Needed: a light closure for the underside of a drone's electronics bay, 100 a year. Heights are from the underside of the bay's plate, positions from the aircraft's centre, nose toward -y.

- It hangs on four M3 posts at (±48, ±94), which end 8 mm below the plate. Bolts elsewhere reach 6 mm below.
- The canopy's rim is 2 mm above the datum. Its half length is 183 mm at x = 0, 150 at 36, 118 at 60, 90 at 84, and 80 from 108 to its ends at 124. Water running off it must drip clear.
- Foam across both ends, from x = 118.5 to 123.5, has its lower edge 3 mm above the datum and needs something to close on. Tubes pass 4 mm above the datum.
- Antenna nuts 9.2 mm across pass at (±97, -38), and a 1.2 mm wire at (-18, 97).
- A camera mount, up to 56 mm wide, hangs free between y = -151 and -90. Its three leads rise into the bay behind it, at y = -80. The closure goes on after it, from below.
- Water that gets in must get out.

I make a shallow pan from ASA sheet, formed over a raised tool. It carries no load, so 0.7 mm is enough.

The posts set the floor 8 mm below the plate, which clears the bolt ends by 2 mm. From there the pan rises 12.5 mm, floor included, so its rim ends 3.8 mm above the datum. That is 1.8 mm inside the canopy's rim, which then works as a drip edge. It also presses 0.8 mm into the foam and stays just under the tubes.

In plan the rim follows the canopy, 5 mm inside along the sides, measured fore and aft, and 1 mm inside at the ends. The long sides slope in by 18 mm and the floor's edge is rounded by 4 mm, which suits forming.

A router cuts an opening up to 66 mm wide and 82 mm long. The whole camera mount passes it, and it drains the bay. Holes of 14 mm leave 2.4 mm round the antenna nuts.

The model, in build123d:

```python
"""Belly cover. z = 0 is the underside of its floor, 8.7 mm below the underside of the bay's plate."""

import functools
import math
from build123d import *

M3_CLEAR = 3.4
SIDES = (-1, 1)
CORNERS = ((-1, -1), (1, -1), (1, 1), (-1, 1))  # signs of x and y at the four posts
PLATE_R = 6
STANDOFF_AT = (48, 94)
CANOPY_WIDTH = 248
CANOPY_SKIRT = 3  # formed past the rim, and trimmed off
CANOPY_STEP = 12
CANOPY_ROWS = (  # from the middle out: half length, height, fullness; the tail is like the nose
    (183, 63, 2), (179, 62, 2), (166, 58.5, 2), (150, 52.5, 2.1), (134, 45.5, 2.4), (118, 38.5, 3),
    (103, 32, 3.9), (90, 27, 5.2), (83, 23.8, 6.7), (80, 22.5, 8), (80, 22.2, 8), (80, 22.2, 8),
)
BELLY_WALL = 0.7
BELLY_DEPTH, BELLY_R = 12.5, 4
BELLY_RIM = (1, 5)  # inside the canopy's, at the wing ends and all along the sides
BELLY_INSET = (2.5, 18)
BELLY_OPENING = ((14, -155), (27, -146), (33, -118), (33, -100), (16, -73))  # one side; it passes the whole camera mount and its leads
ANTENNA_X = 97
ANTENNA_Y = -38
WHIP_AT = (-18, 97)


def mirrored(side):
    """A closed outline from its side in +x."""
    return [*side, *((-x, y) for x, y in reversed(side))]


def four(x, y):
    return [(sx * x, sy * y) for sx, sy in CORNERS]


STANDOFFS = four(*STANDOFF_AT)
ANTENNAS = [(s * ANTENNA_X, ANTENNA_Y) for s in SIDES]
BELLY_HOLES = {
    M3_CLEAR: [*STANDOFFS, WHIP_AT],
    14: ANTENNAS,
}


def belly_outline(z, inset_x, inset_y):
    """The canopy's plan at a height, drawn in at the ends and at the sides."""
    end = CANOPY_WIDTH / 2
    half = [(k * CANOPY_STEP, row[0]) for k, row in enumerate(CANOPY_ROWS[:-2])] + [(end, CANOPY_ROWS[-1][0])]
    side = [*((-x, y) for x, y in reversed(half[1:])), *half]
    rear, front = [[(way * x * (1 - inset_x / end), way * (y - inset_y), z) for x, y in side] for way in (1, -1)]
    spans = list(range(len(side)))
    return Wire([Edge.make_spline(rear, parameters=spans), Edge.make_line(rear[-1], front[0]), Edge.make_spline(front, parameters=spans), Edge.make_line(front[-1], rear[0])])


@functools.cache
def belly_body(wall=0.0):
    """The shallow pan as a solid, a little past its rim; with a wall, the room in it."""
    slopes = [inset / BELLY_DEPTH for inset in BELLY_INSET]
    rims = []
    for z in (wall, BELLY_DEPTH + CANOPY_SKIRT):
        rims.append(belly_outline(z, *(rim + slope * (BELLY_DEPTH - z) + wall * math.hypot(1, slope) for rim, slope in zip(BELLY_RIM, slopes))))
    pan = Solid.make_loft(rims, ruled=True)
    return pan.fillet(BELLY_R - wall, [edge for edge in pan.edges() if edge.bounding_box().min.Z < BELLY_DEPTH])


def belly_opening():
    with BuildSketch() as opening:
        Polygon(*mirrored(BELLY_OPENING), align=None)
        fillet(opening.vertices(), PLATE_R)
    return opening.sketch


with BuildPart() as cover:
    add(belly_body())
    split(bisect_by=Plane.XY.offset(BELLY_DEPTH), keep=Keep.BOTTOM)
    add(belly_body(BELLY_WALL), mode=Mode.SUBTRACT)
    for d, places in BELLY_HOLES.items():
        with Locations(*places):
            Cylinder(d / 2, BELLY_DEPTH, mode=Mode.SUBTRACT)
    extrude(belly_opening(), amount=BELLY_DEPTH, both=True, mode=Mode.SUBTRACT)

result = cover.part
```
